The lower shell of a 7.5 g toy quadcopter carries its motors and cell and is what it lands on. Zero is the ground under the centre.

Four motors, 4 mm in diameter and 12 mm long, stand on a 22 mm square with their lower ends at 3 mm. Each lifts up to about 4 gf. A 0.8 mm circuit board lies on this shell at 9.9 mm. Two leads per motor run from its lower end up through the board, 12.2 mm from the centre on the diagonals and 2 mm apart. The cell, 14 x 13 x 7.5 mm, is pressed down with its underside at 0.9 mm, and it needs air. A charging socket 4.25 mm wide dips to 9.7 mm at the +y edge.

The upper shell has a barb outboard of each motor: 2.2 mm wide, reaching 4.15 mm from the motor's axis, top at 11.9 mm. Latch onto these.

All wiring is soldered before this shell slides on from below. Stay within 21 mm of the centre. 200,000 a year; expect crashes.

Crashes and snap latches both call for a tough, flexible plastic, so this is a PP moulding with 0.75 mm walls.

Each motor slides into a cradle with a 3.92 mm bore and stops on a ledge at 3 mm. A channel open along the cradle's inboard side lets the soldered leads pass. Below the cradle the wall is cut to a stirrup 2.5 mm wide, which is the foot.

The belly is 14.6 x 13.6 mm inside, 0.3 mm clear of the cell on each side. Its underside is 0.15 mm off the ground, and eight slots let air in.

At each arm tip two posts and a bar form a loop that snaps over the barb. The loop is free from 7 mm up to the bar at 12 mm. It bends 0.8 mm, a strain of 1.5 x 0.75 x 0.8 / 5² = 3.6 %, which PP bears. The bar sits 0.1 mm over the barb to allow for the board's tolerance.

Slots, stirrups and loop windows are all shut-offs, so the mould needs no slides.

The part in CadQuery (millimetres):

```python
"""Frame. White lower shell with belly, motor cradles, legs and snap loops."""

import math
import cadquery as cq

PITCH = 22
ARM = PITCH / math.sqrt(2)
ARM_ANGLES = (45, 135, 225, 315)  # front right, front left, rear left, rear right
SKIN, TRAY_WALL = 0.7, 0.75  # the foot's floor, and the frame's walls
FLIGHT_Z, FLIGHT_T = 9.9, 0.8  # the flight board's underside and thickness
CANOPY_Z = FLIGHT_Z + FLIGHT_T
POD_R, ARM_HALF, ARM_BLEND = 3.2, 2.55, 5
CHEEK_CORNER, CHEEK_R, CHEEK_WAIST, CHEEK_SWEEP = 6.9, 2.2, 7.4, 9.5
BARB_W = 2.2
BARB_TOP = 1.2
LOOP_W, LOOP_R, LOOP_CURVE, LOOP_CORNER, LOOP_TOP = 4.8, 3.35, 5, 1.2, 13.1
LOOP_ROOT = 7
LOOP_PLAY = 0.1  # beside and over a barb: it latches on a board of 0.7 to 0.9, and a foam pad between cell and board takes up what is left
TRAY_Z, TRAY_EDGE = 7.4, 1
CRADLE_R, CRADLE_Z, COLLAR_Z, FOOT_R, FOOT_W, WINDOW_Z = 2.7, 5, 8.4, 2.1, 2.5, 4.8
BELLY, BELLY_Z, BELLY_R, BELLY_DRAFT = (16.1, 15.1), 0.15, 2.1, 0.6
BELLY_SLOT_AT, BELLY_SLOT_W, BELLY_SLOT_Z = 3.5, 2.6, 4.8
CHANNEL_AT, CHANNEL_W, LEDGE = 11, (1.8, 2.8), 0.6  # the motor leads' channel in the cradle, at its foot and its mouth; it lets the light of a lamp on the board out too
MOTOR_D = 4
MOTOR_Z = 3
MOTOR_GRIP = 0.08
SOCKET = (4.25, 4.2, 3.2)
SOCKET_PIN = 0.3
SOCKET_PIN_Z = 1.15
SOCKET_PLAY = 0.1
SOCKET_Z = CANOPY_Z + SOCKET_PIN / 2 - SOCKET_PIN_Z


def polar(radius, angle):
    return cq.Vector(radius * math.cos(math.radians(angle)), radius * math.sin(math.radians(angle)), 0)


def tan(angle):
    return math.tan(math.radians(angle))


def contour(arcs, inset=0.0, z=0.0):
    """A wire of arcs (x, y, radius) and their tangents, anticlockwise; a negative radius is a hollow."""
    arcs = [(cq.Vector(x, y, z), r - inset) for x, y, r in arcs]
    pairs = list(zip(arcs, arcs[1:] + arcs[:1]))
    normals = [math.degrees(math.atan2((b - a).y, (b - a).x) - math.acos((ra - rb) / (b - a).Length)) for (a, ra), (b, rb) in pairs]
    edges = []
    for k, ((a, ra), (b, rb)) in enumerate(pairs):
        start, end = normals[k - 1], normals[k]
        sweep = (end - start) % 360 - (360 if ra < 0 else 0)
        edges.append(cq.Edge.makeThreePointArc(a + polar(ra, start), a + polar(ra, start + sweep / 2), a + polar(ra, end)))
        edges.append(cq.Edge.makeLine(a + polar(ra, end), b + polar(rb, end)))
    return cq.Wire.assembleEdges(edges)


def drafted(arcs, z0, z1, draft=1.0, inset=0.0):
    """A prism of a contour that has its size at z0 and narrows toward z1."""
    wires = [contour(arcs, inset + abs(z - z0) * tan(draft), z) for z in (z0, z1)]
    return cq.Workplane(obj=cq.Solid.makeLoft(wires, True))


def oblong(length, width, radius, x=0.0, y=0.0):
    """The arcs of a rectangle with round corners."""
    return [(x + i * (length / 2 - radius), y + j * (width / 2 - radius), radius) for i, j in ((1, -1), (1, 1), (-1, 1), (-1, -1))]


def turned(*points):
    """A solid of revolution about z from (radius, z) corners; a third number rounds that corner."""
    section = cq.Sketch().face(cq.Wire.makePolygon([cq.Vector(p[0], p[1], 0) for p in points], close=True))
    for r, z, edge in (p for p in points if len(p) == 3):
        section = section.reset().vertices(cq.selectors.NearestToPointSelector((r, z, 0))).fillet(edge)
    return cq.Workplane("XZ").placeSketch(section.reset()).revolve(360, (0, 0, 0), (0, 1, 0))


def slab(points, half_width, plane="XZ"):
    """A side outline, extruded to both sides of its plane."""
    return cq.Workplane(plane).workplane(offset=-half_width).polyline(points).close().extrude(2 * half_width)


def at_pods(solid):
    """Four copies, one on each rotor's axis, with +x pointing outboard."""
    outboard = solid.translate((ARM, 0, 0))
    return cq.Workplane(obj=cq.Compound.makeCompound([outboard.rotate((0, 0, 0), (0, 0, 1), angle).val() for angle in ARM_ANGLES]))


def cross():
    """The arcs of an X: four arms and the blends between them."""
    arcs = []
    for angle in ARM_ANGLES:
        tip, waist = polar(ARM - 1, angle), polar((ARM_HALF + ARM_BLEND) * math.sqrt(2), angle + 45)
        arcs += [(tip.x, tip.y, ARM_HALF), (waist.x, waist.y, -ARM_BLEND)]
    return arcs


def cheeks():
    """The arcs of the frame's middle, which lies under the middle of the board."""
    arcs = []
    for angle in ARM_ANGLES:
        corner, waist = polar(CHEEK_CORNER * math.sqrt(2), angle), polar(CHEEK_WAIST + CHEEK_SWEEP, angle + 45)
        arcs += [(corner.x, corner.y, CHEEK_R), (waist.x, waist.y, -CHEEK_SWEEP)]
    return arcs


def socket_gate(z0, z1):
    """The opening that a shell's rim leaves for the charging socket."""
    return drafted(oblong(SOCKET[0] + 2 * SOCKET_PLAY, 3.4, 0.15, 0, CHEEK_WAIST), z0, z1, -1)


def tray(inset, top=FLIGHT_Z):
    """The frame's arms, middle and belly as one solid, or with an inset the room in them."""
    return (
        drafted(cross(), top, TRAY_Z + inset, 2, inset)
        .faces("<Z").edges().fillet(TRAY_EDGE - inset)
        .union(drafted(cheeks(), top, TRAY_Z + inset - 0.1, 2, inset))
        .union(drafted(oblong(*BELLY, BELLY_R), BELLY_Z + inset, top, -BELLY_DRAFT, inset))
    )


def belly_slots():
    """Two cooling slots in each side of the belly, open downward."""
    slots = [drafted(oblong(2.4, BELLY_SLOT_W, 0.25, BELLY[side % 2] / 2, y), BELLY_Z - 0.5, BELLY_SLOT_Z, 1).rotate((0, 0, 0), (0, 0, 1), 90 * side).val()
             for side in range(4) for y in (-BELLY_SLOT_AT, BELLY_SLOT_AT)]
    return cq.Workplane(obj=cq.Compound.makeCompound(slots))


def leg_flats():
    """What is taken off the cone under a motor, inboard and outboard, to leave a stirrup."""
    return [slab([(way * FOOT_W / 2, -0.5), (way * 4, -0.5), (way * 4, WINDOW_Z), (way * (FOOT_W / 2 + 0.25), WINDOW_Z)], 4) for way in (-1, 1)]


def lead_channel():
    """Open from the cradle's mouth to the stirrup's floor, so that the frame slides over motors whose leads are already soldered."""
    foot, mouth = CHANNEL_W[0] / 2, CHANNEL_W[1] / 2
    across = slab([(-foot, SKIN), (foot, SKIN), (mouth, FLIGHT_Z + 0.1), (-mouth, FLIGHT_Z + 0.1)], ARM / 2, "YZ")
    return across.intersect(slab([(CHANNEL_AT - ARM + 0.2, 0), (FOOT_W / 2 + 0.3, 0), (FOOT_W / 2 + 0.3, WINDOW_Z), (0, WINDOW_Z), (0, LOOP_TOP), (CHANNEL_AT - ARM - 0.2, LOOP_TOP)], POD_R))


def loop_band(*points):
    """A section (distance from the motor's axis, z), swept along the loop's curve."""
    centre = LOOP_R - LOOP_CURVE
    return turned(*[(x - centre, *rest) for x, *rest in points]).rotate((0, 0, 0), (0, 0, 1), 180).translate((centre, 0, 0))


def loop_window():
    gap, bar_z = BARB_W / 2 + LOOP_PLAY, CANOPY_Z + BARB_TOP + LOOP_PLAY
    return slab([(-gap - 0.08, WINDOW_Z - 1), (gap + 0.08, WINDOW_Z - 1), (gap, bar_z), (-gap, bar_z)], 5, "YZ")


def loop_gap():
    """The room between a cradle and the two posts of its loop."""
    gap = loop_band((0, LOOP_ROOT), (LOOP_R - 0.05, LOOP_ROOT), (LOOP_R - 0.02, FLIGHT_Z), (LOOP_R - 0.02, FLIGHT_Z + 0.1), (0, FLIGHT_Z + 0.1))
    gap = gap.intersect(slab([(1.25, LOOP_ROOT), (5, LOOP_ROOT), (5, FLIGHT_Z + 0.1), (1.2, FLIGHT_Z + 0.1)], POD_R + 0.5))
    post = cq.Workplane(origin=(0, 0, LOOP_ROOT - 0.1)).circle(CRADLE_R + 0.1).extrude(LOOP_TOP - LOOP_ROOT + 0.1, taper=1)
    return gap.cut(post)


def snap_loop():
    """Two posts and a bar on a curve of 5 mm radius; the bar's inner edge leads the barb in."""
    outer, half = LOOP_R + TRAY_WALL, LOOP_W / 2
    band = loop_band((1.6, CRADLE_Z), (2.4, CRADLE_Z), (outer, LOOP_ROOT, 2), (outer + 0.04, FLIGHT_Z), (outer, LOOP_TOP + 0.1), (LOOP_R + 0.3, LOOP_TOP + 0.1),
                     (LOOP_R + 0.02, LOOP_TOP - 0.4), (LOOP_R - 0.02, FLIGHT_Z), (1.6, FLIGHT_Z))
    arch = (
        cq.Workplane("YZ")
        .polyline([(side * y, z) for side in (1, -1) for y, z in ((half - 0.5, CRADLE_Z - 0.1), (half, FLIGHT_Z), (half - 0.06, LOOP_TOP))[::side]])
        .close()
        .extrude(outer + 1)
        .edges("|X and >Z").fillet(LOOP_CORNER)
    )
    return band.intersect(arch).cut(loop_window())


def cradle_bore():
    """The motor's seat, with a lead-in and a ledge to stop on; the canopy shuts the motor in from above."""
    grip = (MOTOR_D - MOTOR_GRIP) / 2
    return turned((0, SKIN), (grip - LEDGE - 0.1, SKIN), (grip - LEDGE, MOTOR_Z), (grip, MOTOR_Z), (grip, MOTOR_Z + 2.9), (grip + 0.035, FLIGHT_Z - 0.4), (grip + 0.25, FLIGHT_Z), (grip + 0.25, FLIGHT_Z + 0.1), (0, FLIGHT_Z + 0.1))


cradle = turned((0, 0), (FOOT_R, 0, 0.5), (CRADLE_R, MOTOR_Z + 0.6, 5), (CRADLE_R + 0.08, COLLAR_Z - 0.7, 0.6), (POD_R - 0.04, COLLAR_Z, 0.8), (POD_R, FLIGHT_Z), (0, FLIGHT_Z))
for flat in leg_flats():
    cradle = cradle.cut(flat)
cradle = cradle.union(snap_loop()).cut(loop_gap())

frame = (
    tray(0)
    .cut(tray(TRAY_WALL, FLIGHT_Z + 0.2))
    .union(at_pods(cradle))
    .cut(at_pods(cradle_bore().union(lead_channel())))
    .cut(belly_slots())
    .cut(socket_gate(SOCKET_Z - SOCKET_PLAY, FLIGHT_Z + 0.2))
)

result = frame
```
